The stem carries the spinning head of a cotton candy machine and lets the user lift it off and drop it back on without lining it up; 100,000 are needed a year, and heights are from the table. Below, it fits over a driven spigot 5.94 mm thick that rises from a shoulder at height 109 to 128, with a cross pin 2 mm thick and 10 mm long at height 114, and it passes through a 16 mm guard hole. On top it clamps a 1 mm dish, whose hole is 5.3 mm with flats 4.3 mm apart and whose underside is at height 135.5, between two 1 mm washers with 5.3 mm holes, under a 0.9 mm lock washer and an M4 cap nut threaded 5.5 mm deep, at 3,500 rpm with 0.055 N·m of torque and 11 N of side pull at height 138.

How true the head runs depends on this piece, so it is turned from stainless steel 303 and then milled. The body is 10 mm thick, as wide as the pin is long, and clears the guard by 3 mm.

Its reamed 6 mm bore is 20 mm deep and has 0.06 mm of play on the spigot. Two crossed slots, 2.5 mm wide and 5 mm deep, take the pin at every quarter turn. Their mouths flare until only four pointed teeth remain, so the stem slides off the pin into a slot. The slot's floor rests on the pin and sets the head's height. At a radius of 4 mm the torque loads each end of the pin with only 0.055 / 0.008 = 7 N.

Above the shoulder a key with flats 4.2 mm apart drives the dish. It ends 0.6 mm below the top of the upper washer, so the nut always clamps the dish and never the key.

CAD program (FreeCAD, mm):

```python
"""Stem."""

import math

import FreeCAD as App
import Part
from FreeCAD import Vector

SPIGOT_D = 6
STEM_Z = 110
STEM_D = 10
STEM_BORE_L = 20
SLOT_W = 2.5
SLOT_L = 5
LEAD_IN = 3.3
CHAMFER, DRILL_POINT = 0.5, 118
DISH_T = 1
DISH_BOSS_Z = 136.5
WASHER_T, HEAD_LOCK_T = 1, 0.9
NUT_Z = DISH_BOSS_Z + WASHER_T + HEAD_LOCK_T
SHOULDER_Z = DISH_BOSS_Z - DISH_T - WASHER_T
KEY_D = 5.2
KEY_FLATS = 4.2
KEY_TOP = DISH_BOSS_Z + 0.4
STUD_D = 4
STEM_TOP = NUT_Z + 4.3


def two_flats(d, across):
    """A circle with two flats that face along x."""
    r, x = d / 2, across / 2
    y = math.sqrt(r**2 - x**2)
    return Part.Face(Part.Wire([
        Part.LineSegment(Vector(x, -y, 0), Vector(x, y, 0)).toShape(),
        Part.Arc(Vector(x, y, 0), Vector(0, r, 0), Vector(-x, y, 0)).toShape(),
        Part.LineSegment(Vector(-x, y, 0), Vector(-x, -y, 0)).toShape(),
        Part.Arc(Vector(-x, -y, 0), Vector(0, -r, 0), Vector(x, -y, 0)).toShape(),
    ]))


def blind_bore(d, z, length):
    """A reamed bore that runs up from z, with the drilled hole's end and point beyond it."""
    r, end = (d - 0.2) / 2, z + length + 1
    profile = [(0, z), (d / 2 + CHAMFER, z), (d / 2, z + CHAMFER), (d / 2, z + length), (r, z + length), (r, end),
               (0, end + r / math.tan(math.radians(DRILL_POINT / 2))), (0, z)]
    face = Part.Face(Part.makePolygon([Vector(x, 0, h) for x, h in profile]))
    return face.revolve(Vector(0, 0, 0), Vector(0, 0, 1), 360)


stem = Part.makeCylinder(STEM_D / 2, SHOULDER_Z - STEM_Z, Vector(0, 0, STEM_Z))
stem = stem.makeChamfer(CHAMFER, [e for e in stem.Edges if isinstance(e.Curve, Part.Circle)])

key = two_flats(KEY_D, KEY_FLATS).extrude(Vector(0, 0, KEY_TOP - SHOULDER_Z))  # drives the dish
key = key.translated(Vector(0, 0, SHOULDER_Z))

stud = Part.makeCylinder(STUD_D / 2, STEM_TOP - KEY_TOP, Vector(0, 0, KEY_TOP))  # M4
stud = stud.makeChamfer(CHAMFER, [e for e in stud.Edges if e.CenterOfMass.z > STEM_TOP - 0.01])

stem = stem.fuse(key).fuse(stud).cut(blind_bore(SPIGOT_D, STEM_Z, STEM_BORE_L))

slot = Part.makeBox(SLOT_W, 2 * STEM_D, SLOT_L, Vector(-SLOT_W / 2, -STEM_D, STEM_Z))
flare = Part.Face(Part.makePolygon([
    Vector(-LEAD_IN, -STEM_D, STEM_Z),
    Vector(LEAD_IN, -STEM_D, STEM_Z),
    Vector(0, -STEM_D, STEM_Z + LEAD_IN),
    Vector(-LEAD_IN, -STEM_D, STEM_Z),
])).extrude(Vector(0, 2 * STEM_D, 0))
for angle in (0, 90):
    for tool in (slot, flare):
        stem = stem.cut(tool.rotated(Vector(0, 0, 0), Vector(0, 0, 1), angle))

result = stem.removeSplitter()
Part.show(result)
```
